This is the middle of a sealed underwater motor pod, and the vehicle's split clamp (65.5 mm bore, 40 mm wide) grips it. Measure from its rear face, forward positive.

- Stator: 56 mm diameter, from 18 to 56 mm, to be cooled through this part. Its winding reaches 5.3 mm further back and is potted to 12 mm. A 12 × 5.4 mm socket hangs from it 21.3 mm off centre, through to 4.7 mm, and must fix the stator's angle.
- Rear: a bearing plate with a 60.9 mm spigot, 8 mm long, carrying two O-rings; its 22 mm boss reaches 12.5 mm. Four M3 screws on a 29 mm circle, the nearest 45° either side of the socket, need head seats at 12 mm. A 3 mm dowel stands 14.5 mm off centre, opposite the socket.
- Front: the nose seats at 49.5 mm. It has a 61 mm bore, 8.5 mm deep, then M60 × 1 to 14.5 mm.

Sea pressure is 3.5 MPa, in salt water. 400 a year.

The part has to pass heat to the water, hold 3.5 MPa and keep the stator in line with the nose. Aluminium 6061-T6 does all three, hard anodised against salt. The coat grows 0.02 mm out of each face, so the stator seat, the dowel hole and the thread are masked; all lie behind the O-rings. Coated, the seat would close from 56.04 to 56 mm and leave the stator no play.

It is turned from bar. The front spigot and the 56.04 mm stator seat are cut in one chucking, so that they share an axis. The spigot carries two O-ring grooves, with the M60 × 1 thread behind them on the dry side.

The weakest ring lies under a groove, 58.6 mm outside and 56.04 inside: 2 × 3.5 × 29.3² / (29.3² − 28.02²) = 82 MPa, under a third of yield.

A 3.5 mm inner wall, from 8.5 to 12 mm, gives the screw heads their seat. It has a 22.4 mm bore for the boss, a dowel hole, and a slot 0.2 mm larger than the socket, which sets the stator's angle. The stator stops on a shoulder with a 53 mm bore. The outside stays plain for 48.9 mm, enough for the clamp.

CAD program (build123d, mm):

```python
"""Motor housing. Its plain band is the seat for the vehicle's clamp. The screws that hold the bearing plate bear on its inner wall."""

from build123d import *

SCREW_CLEAR_D = 3.4
POD_D = 65.5
HOUSING_L = 49.5
NOSE_SEAM = 0.15
RING_SEAM = 0.5
LEAD_IN = 0.5
COAT_GROWTH = 0.02
GROOVE_W = 2
GROOVE_DEPTH = 1.2
GROOVES_AT = (1.6, 4.6)
SPIGOT_PLAY = 0.04 + 4 * COAT_GROWTH
SOCKET_D, SOCKET_L = 61, 8.5
MOUTH_L, MOUTH_RISE = 1.5, 0.5  # lead-in for an O-ring
JOINT_THREAD_D = 60
SPIGOT_LAND, SPIGOT_L = 8, 14.5
RELIEF_W = 2
SPIGOT_RELIEF = 1.4
STATOR_D = 56
FILLING_L = 6
BOND_LINE = 0.04
WALL_T, WALL_BORE, HOUSING_BORE = 3.5, 22.4, 53
STATOR_RELIEF_D, STATOR_RELIEF_W = 56.5, 1.3
WALL_SLOT_PLAY = 0.2  # the phase socket stands in this slot, and clocks the stator
CAP_SCREWS, CAP_PCD = 4, 29
DOWEL_HOLE_D = 3.1
PLUG_W = 12
PLUG_T = 5.4
PLUG_R = 21.3
WALL_FACE = SOCKET_L + WALL_T
STATOR_SHOULDER = WALL_FACE + FILLING_L


def section(*corners):
    """Half section of a turned piece, from its corners: (diameter, z) or (diameter, z, chamfer)."""
    with BuildSketch(Plane.XZ) as sketch:
        Polygon(*[(c[0] / 2, c[1]) for c in corners], align=None)
        for d, z, size in (c for c in corners if len(c) == 3):
            chamfer(sketch.vertices().sort_by_distance((d / 2, z, 0))[0], size)
    return sketch.sketch


def band(inner_d, outer_d, z, width):
    """Half section of a plain ring or groove."""
    return section((inner_d, z), (outer_d, z), (outer_d, z + width), (inner_d, z + width))


def gland_groove(bore_d, z):
    """Groove for an O-ring that seals in this bore, squeezed 20%."""
    return band(bore_d - 2 * GROOVE_DEPTH, bore_d, z, GROOVE_W)


def mouth(bore_d, z):
    """Corners of the lead-in at the rear end of an O-ring's bore, from the inside out."""
    return [(bore_d, z + MOUTH_L), (bore_d + 2 * MOUTH_RISE, z)]


def spigot(bore_d, thread_d, length):
    """Corners of a screwed joint's male half, from its shoulder at z = 0 to its end."""
    d, relief_d, thread_from = bore_d - SPIGOT_PLAY, thread_d - SPIGOT_RELIEF, SPIGOT_LAND + RELIEF_W
    return [(d, 0), (d, SPIGOT_LAND, LEAD_IN), (relief_d, SPIGOT_LAND), (relief_d, thread_from), (thread_d, thread_from), (thread_d, length, 0.7)]


def moved(corners, z, way=1):
    """These corners with their z = 0 at z; way -1 turns them to face the rear."""
    return [(d, z + way * along, *size) for d, along, *size in corners]


def polar_place(r, clock, z):
    return Rot(0, 0, clock) * Pos(r, 0, z)


def circle_places(pcd, count, z):
    """Evenly spaced, from half a step past +x."""
    return [polar_place(pcd / 2, (k + 0.5) * 360 / count, z) for k in range(count)]


seat_d = STATOR_D + BOND_LINE
with BuildPart() as housing:
    revolve(section((POD_D, 0, RING_SEAM), (POD_D, HOUSING_L, NOSE_SEAM), *moved(spigot(SOCKET_D, JOINT_THREAD_D, SPIGOT_L), HOUSING_L),
                    (seat_d, HOUSING_L + SPIGOT_L, LEAD_IN), (seat_d, STATOR_SHOULDER), (HOUSING_BORE, STATOR_SHOULDER), (HOUSING_BORE, WALL_FACE),
                    (WALL_BORE, WALL_FACE), (WALL_BORE, SOCKET_L, LEAD_IN), (SOCKET_D, SOCKET_L), *mouth(SOCKET_D, 0)), Axis.Z)
    for z in GROOVES_AT:
        revolve(gland_groove(SOCKET_D, HOUSING_L + z), Axis.Z, mode=Mode.SUBTRACT)
    revolve(band(HOUSING_BORE, STATOR_RELIEF_D, STATOR_SHOULDER, STATOR_RELIEF_W), Axis.Z, mode=Mode.SUBTRACT)
    with BuildSketch(Plane.XY.offset(SOCKET_L)):
        with Locations(*circle_places(CAP_PCD, CAP_SCREWS, 0)):
            Circle(SCREW_CLEAR_D / 2)
        with Locations((CAP_PCD / 2, 0)):
            Circle(DOWEL_HOLE_D / 2)
        with Locations((-PLUG_R, 0)):
            SlotOverall(PLUG_W + WALL_SLOT_PLAY, PLUG_T + WALL_SLOT_PLAY, rotation=90)
    extrude(amount=WALL_T, mode=Mode.SUBTRACT)

result = housing.part
```
